A hinged ball ramp is raised by a link from a motor. The part needed here turns the link's pull into torque on the ramp's shaft, and also marks the upper end of travel.

Measured from the shaft's axis, along the line to the link's pin:
- Shaft: 12.7 mm steel, cross-drilled for a 4 mm spring pin, 24 mm long.
- Link pin at 135 mm: a shoulder screw with 8 mm of M6 thread.
- At the top of its 35 degree swing the part lands on a fixed lug at 69 mm. The lug's face is then parallel to the line and 12 mm from it.
- A magnet, 10 mm in diameter and 3 mm thick, must face a switch in the frame at 76 mm, on the side away from the link.
- Torque on the shaft: 10 N m in use, 35 N m with the motor stalled.

One piece a year, for indoor use.

Everything lies in one plane, so a flat plate does the job. It is laser-cut from 8 mm 6061, which gives the M6 screw its full thread. The bore, thread, pin hole and magnet pocket are then finished in a jig.

The width is 24 mm. Half of it puts the straight edge on the lug's face, and the 4 mm pin passes across the full width, through lever and shaft.

The weakest section is at the shaft, where the 12.73 mm bore and the pin hole meet and only half the thickness is left. Its section modulus is 4 x (24³ - 12.73³) / 12 / 12 = 327 mm³, so 35 N m gives 107 MPa. The yield of 6061-T6 is about 276 MPa.

The magnet's pocket is 10.1 mm wide, for glue, and 3 mm deep plus the drill's point. It is blind, with 2 mm of plate left under the point.

The plate also runs on past the shaft to a round end, 52 mm from the axis.

The model, in OpenSCAD:

```openscad
// Lever.

$fn = 96;

PLATE = 8;
HUB_BORE = 12.73;
REACH = 69.85;  // 2 3/4 inch, from a tube's centre line to the shaft or motor that it carries
RAMP_LIFT = 35;
LEVER = 135;
LEVER_ANGLE = 122;
LEVER_TAIL = 40;
ARM_W = 24;
RAMP_PIN = 4;
LEVER_UP = LEVER_ANGLE + RAMP_LIFT;
MAGNET = 10;
MAGNET_H = 3;
MAGNET_POCKET = MAGNET + 0.1;
LEVER_MAGNET = -REACH / cos(LEVER_UP);
eps = 0.01;

// A blind hole up from z = 0. It ends in the drill's point.
module drill_blind(d, depth) {
    rotate_extrude()
        polygon([[0, -eps], [d / 2, -eps], [d / 2, depth], [0, depth + 0.3 * d]]);
}

// A hole along y, through the whole width.
module cross_hole(z, d, across) {
    translate([0, 0, z])
        rotate([90, 0, 0])
            cylinder(d = d, h = across + 2 * eps, center = true);
}

module lever() {
    difference() {
        linear_extrude(PLATE)
            difference() {
                hull()
                    for (x = [-LEVER_TAIL, LEVER])
                        translate([x, 0]) circle(d = ARM_W);
                circle(d = HUB_BORE);
                translate([LEVER, 0]) circle(d = 6);
            }
        cross_hole(PLATE / 2, RAMP_PIN, ARM_W);
        translate([LEVER_MAGNET, 0, 0]) drill_blind(MAGNET_POCKET, MAGNET_H);
    }
}

lever();
```
